A knob on top of a damper moves a valve in 32 clicks through this small screw. Heights run down from the rim of its housing, at the fully open setting. The knob's 5 mm bore, 5.3 mm deep, ends 2.5 mm above the rim; the housing has an 8.1 mm bore with a floor at 8.5 mm, a 3.2 mm recess from there to 10 mm, then an M3 × 0.5 thread to 20 mm. Two 2.5 mm balls, pushed apart by a spring 2.5 mm in diameter, must sit opposite each other at 2.5 mm and click in the housing's flutes. A 4 mm stop nut goes on below the housing, and a push rod waits at 24.5 mm. Travel is four turns, with up to 0.5 Nm at the knob; 4,000 a year.

Four turns of 0.5 mm pitch are 2 mm of travel. The 8 mm barrel ends 6.5 mm below the rim, so it lands on the housing's floor after exactly that distance and takes the stopping force itself.

A 2.6 mm hole straight through the barrel holds the spring with a ball at each end. One spring serves both, and their side forces cancel.

The M3 tail runs on through the housing, with room for the stop nut and 0.5 mm beyond it to press the push rod. Its thread starts 1 mm below the barrel, and the housing's recess takes that plain length when the barrel lands. The whole spindle is 32 mm long. If the knob is forced against the stop nut, 0.5 Nm twists the 2.39 mm thread root to about 187 MPa, so I choose 42CrMo4. The top 5 mm is knurled and pressed into the knob. It is turned from bar, cross-drilled and zinc-plated.

The part in CadQuery (millimetres):

```python
"""Spindle. z runs down from its top end, 7.5 mm above the housing's rim; an ..._AT size is the distance down from the knob's top face."""

import cadquery as cq

KNOB_H = 6.5
KNURL_D, KNURL_L, KNURL_GRIP = 5, 5, 0.06  # the teeth stand 0.1 higher and cut into the knob
HOUSING_AT = 9
HOUSING_L = 12
SPIGOT_L = 8
BARREL_D, BARREL_L, SPINDLE_D, SPINDLE_TIP = 8, 9, 3, 4.5  # M3 tail
BALL_AT = 11.5
BALL_HOLE_D = 2.6
SPINDLE_AT = KNOB_H - KNURL_L
ROD_AT = HOUSING_AT + HOUSING_L
STOP_NUT_AT = ROD_AT + SPIGOT_L
PUSH_ROD_AT = STOP_NUT_AT + SPINDLE_TIP

tail, tip, knurl = KNURL_L + BARREL_L, PUSH_ROD_AT - SPINDLE_AT, KNURL_D + KNURL_GRIP
spindle = (
    cq.Workplane("XY")
    .circle(knurl / 2)
    .extrude(KNURL_L)
    .faces("<Z")
    .edges()
    .chamfer(0.4)
    .faces(">Z")
    .workplane()
    .circle(BARREL_D / 2)
    .extrude(BARREL_L)
    .faces(">Z")
    .edges()
    .chamfer(0.3)
    .faces(">Z")
    .workplane()
    .circle(SPINDLE_D / 2)
    .extrude(tip - tail)
    .faces(">Z")
    .edges()
    .chamfer(0.8)
)
ball_hole = (
    cq.Workplane("YZ", origin=(0, 0, BALL_AT - SPINDLE_AT))
    .circle(BALL_HOLE_D / 2)
    .extrude(BARREL_D, both=True)
)

result = spindle.cut(ball_hole)
```
